This shaft joins a rover's wheel to its gear motor. Distances run inboard from the wheel disc's mounting face. The disc has a 24 mm pilot bore, 6.35 mm deep, and six holes for M5 screws on a 42 mm circle. A seal for a 20 mm shaft sits at 8.25 to 12.25, in a cover whose outer face is at 8.25. Two 6903 bearings, 17 mm bore, lie at 14.7 to 21.7 and 40.5 to 47.5, with an 18.8 mm spacer between their inner rings; the shaft must hold their inner rings from both sides. The motor's 8 mm shaft, 7 mm across the flat on its last 16 mm, reaches from the gearhead's boss at 60.5 to 41, and a key can reach it at 53. It gives up to 12 N m and may carry no wheel load. The ground pushes up with 98 N at 46 and sideways with 80 N, 101.5 mm below the axis. Four a year, in dust.

Wheel loads go into the two bearings, and the motor shaft only slides into a D-shaped socket, where an M5 set screw clamps its flat. The socket is broached, 17.5 mm long and 0.02 mm larger than the shaft in radius; its first 1 mm is a round 9 mm mouth, because 0.5 mm of the motor shaft's round part enters there.

From the wheel inward come a 23.94 mm pilot, a 52 mm flange 5 mm thick with six M5 threads, a 20 mm land for the seal, and a 17.01 mm journal for both bearings. The step between land and journal stops one inner ring; a circlip groove holds the other.

The worst section is at the outer bearing, where a 13.5 mm bore lightens the shaft; a tapered rubber bung, pushed in as far as the socket, shuts this bore against dust. Weight gives 98 × 28 mm and side load 80 × 101.5 mm, together 10.9 N m, or 37 MPa; the motor's 12 N m of torque adds 21 MPa of shear, which makes an equivalent stress of 52 MPa. Alloy steel 42CrMo4 leaves plenty for shocks and for the threads. It is turned, then ground where bearings and seal run, and zinc plated with these ground faces masked: 0.008 mm of zinc would make the journal 0.016 mm thicker, twice its tolerance, and would wear off under the seal.

The part in CadQuery (millimetres):

```python
"""Axle. z runs outboard along the axis; the wheel disc's mounting face is z = 68, so a distance inboard from it is 68 - z. Its own bearings carry the wheel; the motor's shaft, clamped on its flat in the steel socket, carries torque only."""

import math
import cadquery as cq

PLATE = 6.35  # thickness of the wheel disc, and of the seal cover with its spigot
WHEEL_CIRCLIP = (16.2, 3.8, 2.3)
CIRCLIP_SLOT = 1.1
WHEEL_X = 22
MOTOR_X = 5
MOTOR_SHAFT = 8
SHAFT_FLAT = 7
MOTOR_PLATE_T = 4
COVER_T = 4.75
HOUSING_L = 46
HOUSING_LIP = (28, 11.5)
HOUSING_X = MOTOR_X + MOTOR_PLATE_T
WHEEL_BEARING, BEARING_FLOAT = (17, 30, 7), 0.1  # 6903
COVER_X = HOUSING_X + HOUSING_L
AXLE_STEP = COVER_X - (PLATE - COVER_T) - BEARING_FLOAT
WHEEL_BEARING_X = (HOUSING_X + HOUSING_LIP[1], AXLE_STEP - WHEEL_BEARING[2])
AXLE_FIT = WHEEL_BEARING[0] + 0.01  # m5
SEAL = (20, 26, 4)
AXLE_FROM, SOCKET_L, HUB_D, HUB_T, HUB_PILOT, HUB_PCD = 10.5, 17.5, 52, 5, 24, 42
SET_SCREW_X = 15
RIM_HALF = 46
DISC_X = WHEEL_X + RIM_HALF

AXLE_END, AXLE_BORE, AXLE_MOUTH = DISC_X + 4, 13.5, (9, 1)
SOCKET_R, SOCKET_FLAT = MOTOR_SHAFT / 2 + 0.02, SHAFT_FLAT - MOTOR_SHAFT / 2 + 0.02  # for the motor's flatted shaft
AXLE_THREAD = 5

r, groove, flange = AXLE_FIT / 2, WHEEL_BEARING_X[0], DISC_X - HUB_T
pilot, root = HUB_PILOT / 2 - 0.03, WHEEL_CIRCLIP[0] / 2

axle = (
    cq.Workplane("XZ")
    .polyline([
        (0, AXLE_FROM), (r - 0.5, AXLE_FROM), (r, AXLE_FROM + 0.5),
        (r, groove - CIRCLIP_SLOT), (root, groove - CIRCLIP_SLOT), (root, groove), (r, groove),
        (r, AXLE_STEP), (SEAL[0] / 2 - 0.4, AXLE_STEP), (SEAL[0] / 2, AXLE_STEP + 0.4),
        (SEAL[0] / 2, flange), (HUB_D / 2, flange), (HUB_D / 2, DISC_X),
        (pilot, DISC_X), (pilot, AXLE_END - 0.5), (pilot - 0.5, AXLE_END),
        (AXLE_BORE / 2, AXLE_END), (AXLE_BORE / 2, AXLE_FROM + SOCKET_L),
        (0, AXLE_FROM + SOCKET_L),
    ])
    .close()
    .revolve(360, (0, 0, 0), (0, 1, 0))
)

half_flat = math.sqrt(SOCKET_R**2 - SOCKET_FLAT**2)
socket = (
    cq.Workplane("XY", origin=(0, 0, AXLE_FROM))
    .moveTo(-half_flat, -SOCKET_FLAT)
    .threePointArc((0, SOCKET_R), (half_flat, -SOCKET_FLAT))
    .close()
    .extrude(SOCKET_L)
)
mouth = cq.Workplane("XY", origin=(0, 0, AXLE_FROM)).circle(AXLE_MOUTH[0] / 2).extrude(AXLE_MOUTH[1])
hub_holes = (
    cq.Workplane("XY", origin=(0, 0, flange))
    .polarArray(HUB_PCD / 2, 0, 360, 6)
    .circle(AXLE_THREAD / 2)
    .extrude(HUB_T)
)
set_screw = (
    cq.Workplane("XZ", origin=(0, -r, SET_SCREW_X))
    .circle(AXLE_THREAD / 2)
    .extrude(-(r - SOCKET_FLAT + 0.2))
)

result = axle.cut(socket).cut(mouth).cut(hub_holes).cut(set_screw)
```
